This vacuum body joins a turbopump's rotor and stators to three spectrometer chambers, down to 1e-7 mbar, and sheds 150 W into air at 25 W/m²K; 600 are needed a year. Measured in mm from one end, its flat 400×150 seat has openings of 19×95 at 20.5, 63×99 at 96.5 and 215×99 at 274, sealed against a plain face by cords of 4.5, 3 and 5.7, and M8 studs at 15, 154.5 and 389 in rows 135 apart, reached only from the sides. On an axis 75 below the seat, from the same end, sit the base's spigot, 119.97 across and 8 long; a 115.94 stator stack, with blade stages up to 79.5 and from 129 to 164, that presses an O-ring at 164.6; a bearing spider whose 108.09 rim ends at 227.5; and a flush cover, 119.2 across and 6 thick, with a 93.7 boss 10 deep. The spigot carries an O-ring of 3 mm cord. Four M6 screws on a 136 circle, at 45° to the seat, hold the base; three M4 on a 108 circle, one of them farthest from the seat, hold the cover, whose boss carries an O-ring of 2 mm cord against the cover's face. Folded screens 3.5 high sit in the two larger openings.

Twelve cooling fins run the full 400 mm, so the body is a 6063-T6 extrusion; in a solid block each fin would have to be milled. Ports and bores are cut afterwards.

The bores step down from the base end, 120, 116, 109, 108, 104 and 94 mm, so stack and spider enter from one side. The step at 164.6 mm takes the stack's O-ring.

Blade stages reach under the middle opening. A shelf 12 mm below the seat covers them as far as 83.5 mm, and gas enters beyond it. The shelf is 5 mm thick over the top of the bore.

The instrument's face is plain, so the seal grooves are here: 3.5, 2.3 and 4.5 mm deep, which squeezes the cords 21 to 23% before metal meets metal.

The stud notches are 9 mm wide and open to the sides of a 10 mm flange. Below it the body narrows to 117 mm, which leaves room for nuts and a spanner.

The part in CadQuery (millimetres):

```python
"""Housing. X runs along the bores' axis from the base end; the seat faces -Y, at y = -75."""

from math import hypot, radians, tan
import cadquery as cq

LENGTH, HALF, FLANGE, NECK, SHOULDER, EDGE_R = 400, 75, 10, 58.5, 31, 1
FINS = [(HALF, 22), (71, 26), (74, 31), (74, 34.2), (68, 32), (67, 35), (74, 45), (74, 48.3), (63.5, 42), (61, 44.5), (74, 62.5), (74, 65.5), (54.5, 52)]
HOUSING_SIDE = [(FLANGE - HALF, HALF), (FLANGE - HALF, NECK), (NECK - HALF - SHOULDER, NECK), (-SHOULDER, HALF), *[(z, y) for y, z in FINS], *FINS[::-1]]
NOTCH_X, NOTCH_W, NOTCH_DEEP, NOTCH_BEVEL = (15, 154.5, 389), 9, 12, 2.5  # for M8 studs or hexagon bolts, tightened from the side
# Ports: x, length, width, corner radius, land, groove width, groove depth
MAIN_PORT = (274, 215, 99, 8, 3, 6.8, 4.5)
MIDDLE_PORT = (96.5, 63, 99, 8, 2, 4, 2.3)  # has a translucent ring in its groove
SLOT_PORT = (20.5, 19, 95, 6, 1.5, 5.4, 3.5)
MAIN_X, MAIN_L, MAIN_W = MAIN_PORT[:3]
MIDDLE_X, MIDDLE_L = MIDDLE_PORT[:2]
SLOT_X, SLOT_L, _, SLOT_R = SLOT_PORT[:4]
SCREEN_DEEP, SCREEN_LEDGE, SHELF_DEEP, SHELF_L = 4, 2, 12, 16.5
# Pockets: x, length, width, corner radius, depth
THROAT_W, THROAT_R = MAIN_W - 2 * SCREEN_LEDGE, 8.5
MOUTHS = [(*MAIN_PORT[:4], SCREEN_DEEP), (*MIDDLE_PORT[:4], SCREEN_DEEP), (*SLOT_PORT[:4], SHELF_DEEP)]
SLOT_THROAT = (SLOT_X, SLOT_L, 79, SLOT_R, 35)
THROATS = [
    (MAIN_X, MAIN_L - 2 * SCREEN_LEDGE, THROAT_W, THROAT_R, 56),
    (MIDDLE_X, MIDDLE_L - 2 * SCREEN_LEDGE, THROAT_W, THROAT_R, SHELF_DEEP),
    (MIDDLE_X + SHELF_L / 2, MIDDLE_L - 2 * SCREEN_LEDGE - SHELF_L, THROAT_W, THROAT_R, 44),
]
SPIGOT_D, SPIGOT_L, STACK_D, STACK_STOP_X = 120, 8, 116, 164.6
SPIDER_D, SPIDER_STOP_X, END_BORE, COVER_D, COVER_T, COVER_BEVEL = 108, 227.5, 94, 120, 6, 0.4
BORES = [(STACK_D, STACK_STOP_X), (109, 207), (SPIDER_D, SPIDER_STOP_X), (104, 383), (END_BORE, LENGTH)]
SQUEEZED = 1.5
CORD_ROOM = 2.6
LEAD_IN, SEAL_LEAD, SEAL_ANGLE = 0.8, 3, 20  # for the stator stack, and to ISO 3601-2 for the base's O-ring
HOUSING_IN = [(SPIGOT_D + 2 * SEAL_LEAD * tan(radians(SEAL_ANGLE)), 0), (SPIGOT_D, SEAL_LEAD), (SPIGOT_D, SPIGOT_L + 0.5), (STACK_D, SPIGOT_L + 0.5, LEAD_IN),
              *[(d, to) for (larger, to), (smaller, _) in zip(BORES, BORES[1:]) for d in (larger, smaller)]]
COVER_X = LENGTH - COVER_T
COVER_SEAT = [(END_BORE, COVER_X - SQUEEZED, 0.3), (END_BORE + 2 * CORD_ROOM, COVER_X - SQUEEZED), (END_BORE + 2 * CORD_ROOM, COVER_X),
              (COVER_D, COVER_X), (COVER_D, LENGTH - COVER_BEVEL), (COVER_D + 2 * COVER_BEVEL, LENGTH)]
# Threads: diameter, pitch
M4 = (4, 0.7)
M6 = (6, 1)
# Screw circles: radius, start angle, span, count
COVER_SCREWS, COVER_TAP = (54, 0, 360, 3), 7.2
BASE_SCREWS = (68, 45, 360, 4)
BASE_TAP = 14


def corners(outline):
    """An outline as (radius, z) points, with its chamfers cut."""
    points = []
    for k, (d, z, *size) in enumerate(outline):
        if not size:
            points.append((d / 2, z))
            continue
        for d1, z1, *_ in (outline[k - 1], outline[(k + 1) % len(outline)]):
            share = size[0] / hypot((d1 - d) / 2, z1 - z)
            points.append(((d + (d1 - d) * share) / 2, z + (z1 - z) * share))
    return points


def tapped(places, d, lead, depth):
    """Blind threads, with the tap drill's hole three pitches deeper."""
    threads = places.circle(d / 2).extrude(-depth)
    drilled = places.circle(round(d - lead, 1) / 2).extrude(-(depth + 3 * lead))
    return threads.union(drilled)


def mirrored(half):
    return half + [(y, -z) for y, z in half[::-1]]


def plug(x, length, width, r, deep, offset=0):
    """A rounded block sunk into the port face, its outline offset from the given one."""
    return (
        cq.Workplane("XZ", origin=(x, -HALF, 0))
        .rect(length + 2 * offset, width + 2 * offset)
        .extrude(-deep)
        .edges("|Y")
        .fillet(r + offset)
    )


# The housing's section
outline = mirrored([(-HALF, HALF), *HOUSING_SIDE])[::-1]
section = cq.Sketch().polygon([*outline, outline[0]]).vertices("not <X").fillet(EDGE_R)
housing = cq.Workplane("YZ").placeSketch(section).extrude(LENGTH)

# Bores and cover seat, turned about the X axis
bore = (
    cq.Workplane("XY")
    .polyline([(z, -r) for r, z in corners(HOUSING_IN + COVER_SEAT + [(0, LENGTH), (0, 0)])])
    .close()
    .revolve(360, (0, 0, 0), (1, 0, 0))
)
housing = housing.cut(bore)

# Ports
for pocket in (*MOUTHS, *THROATS, SLOT_THROAT):
    housing = housing.cut(plug(*pocket))

# Seal grooves around the ports
for x, length, width, r, land, groove, deep in (MAIN_PORT, MIDDLE_PORT, SLOT_PORT):
    ring = plug(x, length, width, r, deep, land + groove).cut(plug(x, length, width, r, deep, land))
    housing = housing.cut(ring)

# Notches in the flange
notches = cq.Workplane("XZ", origin=(0, -HALF, 0)).pushPoints([(x, side * HALF) for x in NOTCH_X for side in (-1, 1)])
housing = housing.cut(notches.slot2D(2 * NOTCH_DEEP, NOTCH_W, 90).extrude(-FLANGE))
housing = housing.cut(notches.polygon(4, NOTCH_W + 2 * NOTCH_BEVEL).extrude(-FLANGE))

# Tapped holes for the base and the cover
base_places = cq.Workplane("ZY").polarArray(*BASE_SCREWS)
cover_places = cq.Workplane("YZ", origin=(COVER_X, 0, 0)).polarArray(*COVER_SCREWS)
housing = housing.cut(tapped(base_places, *M6, BASE_TAP))
housing = housing.cut(tapped(cover_places, *M4, COVER_TAP))

result = housing
```
